Between the 230 V winding and the iron of a servo motor's stator, each of nine slots needs insulation, 72,000 pieces a year. Measured from the motor's axis, a slot widens from 6.1 mm at 14.5 mm radius to 11.1 mm at 21.4 mm, with 1 mm corners, and opens inward through a mouth 2 mm wide, through which a 1.5 mm needle lays the wire. After winding, a plastic wedge is pushed in along the slot and shuts the mouth from inside; its foot is 5.3 mm wide and 0.5 mm thick. The iron is 60 mm long, with a 2.5 mm thick insulator on each end whose openings follow the slot with 0.1 mm of clearance; the winding reaches about 133 °C and wants at least 2.5 mm of creepage to iron at the ends.

The section is constant, so the liner is extruded and cut to length. PPSU stays stiff well above 133 °C and insulates well.

The wall is 0.5 mm. Folded film could be thinner and leave more room for copper, but the extruded channel keeps its shape while the needle works. Its outside follows the slot, including the corners.

Two lips turn in behind the tooth tips and end flush with the 2 mm mouth. They cover the iron beside the mouth and leave the needle's way open. Alone they would leave only their 0.5 mm thickness as the path from wire to iron at the mouth, so the wedge must be fitted: its foot laps each lip by 1.65 mm, and the path becomes 0.5 + 1.65 + 0.5 = 2.65 mm.

The length is 64.8 mm, so each end runs 2.4 mm past the iron, inside the end insulator. From wire to iron the path there is 2.4 mm along the liner plus its 0.5 mm thickness: 2.9 mm.

CAD program (FreeCAD, mm):

```python
"""Slot liner. Its lips cover the teeth's tips, and its ends run on through the insulators: 2.9 of creepage from wire to iron there."""

import math
import FreeCAD as App
import Part
from FreeCAD import Vector

SHEET, SHEETS = 0.5, 120
STACK = SHEET * SHEETS
SLOTS = 9
STATOR_BORE = 27
TOOTH_W, SLOT_MOUTH, SLOT_TOP, SLOT_FLOOR, SLOT_R = 4.2, 2, 14.5, 21.4, 1
HALF_PITCH = math.radians(180 / SLOTS)
LINER_T = 0.5
LINER_OVER = 2.4
LINER_L = STACK + 2 * LINER_OVER


def outline(corners):
    """A face through corners (x, y) or (x, y, radius)."""
    points = [Vector(c[0], c[1], 0) for c in corners]
    bends = []
    for i, corner in enumerate(corners):
        p = points[i]
        if len(corner) == 2:
            bends.append([p])
            continue
        radius = corner[2]
        u = (points[i - 1] - p).normalize()
        v = (points[(i + 1) % len(points)] - p).normalize()
        half_angle = u.getAngle(v) / 2
        reach = radius / math.tan(half_angle)
        middle = p + (u + v).normalize() * (radius / math.sin(half_angle) - radius)
        bends.append([p + u * reach, middle, p + v * reach])
    edges = []
    for i, bend in enumerate(bends):
        edges.append(Part.LineSegment(bends[i - 1][-1], bend[0]).toShape())
        if len(bend) == 3:
            edges.append(Part.Arc(*bend).toShape())
    return Part.Face(Part.Wire(edges))


def mirrored(half):
    """An outline that is symmetric about x, from its half above x."""
    return [*half, *[(x, -y, *rest) for x, y, *rest in half[::-1]]]


def slot_half_width(r, lining=0):
    """Half the width of a slot, r along its middle line."""
    return r * math.tan(HALF_PITCH) - (TOOTH_W / 2 + lining) / math.cos(HALF_PITCH)


def slot(lining=0):
    """A slot along +x, with its mouth into the bore."""
    top, floor, radius = SLOT_TOP + lining, SLOT_FLOOR - lining, SLOT_R - lining
    return mirrored([(STATOR_BORE / 2 - 1, SLOT_MOUTH / 2), (top, SLOT_MOUTH / 2), (top, slot_half_width(top, lining), radius), (floor, slot_half_width(floor, lining), radius)])


liner = outline([*slot()[1:-1], *slot(LINER_T)[-2:0:-1]]).extrude(Vector(0, 0, LINER_L))

result = liner
Part.show(result)
```
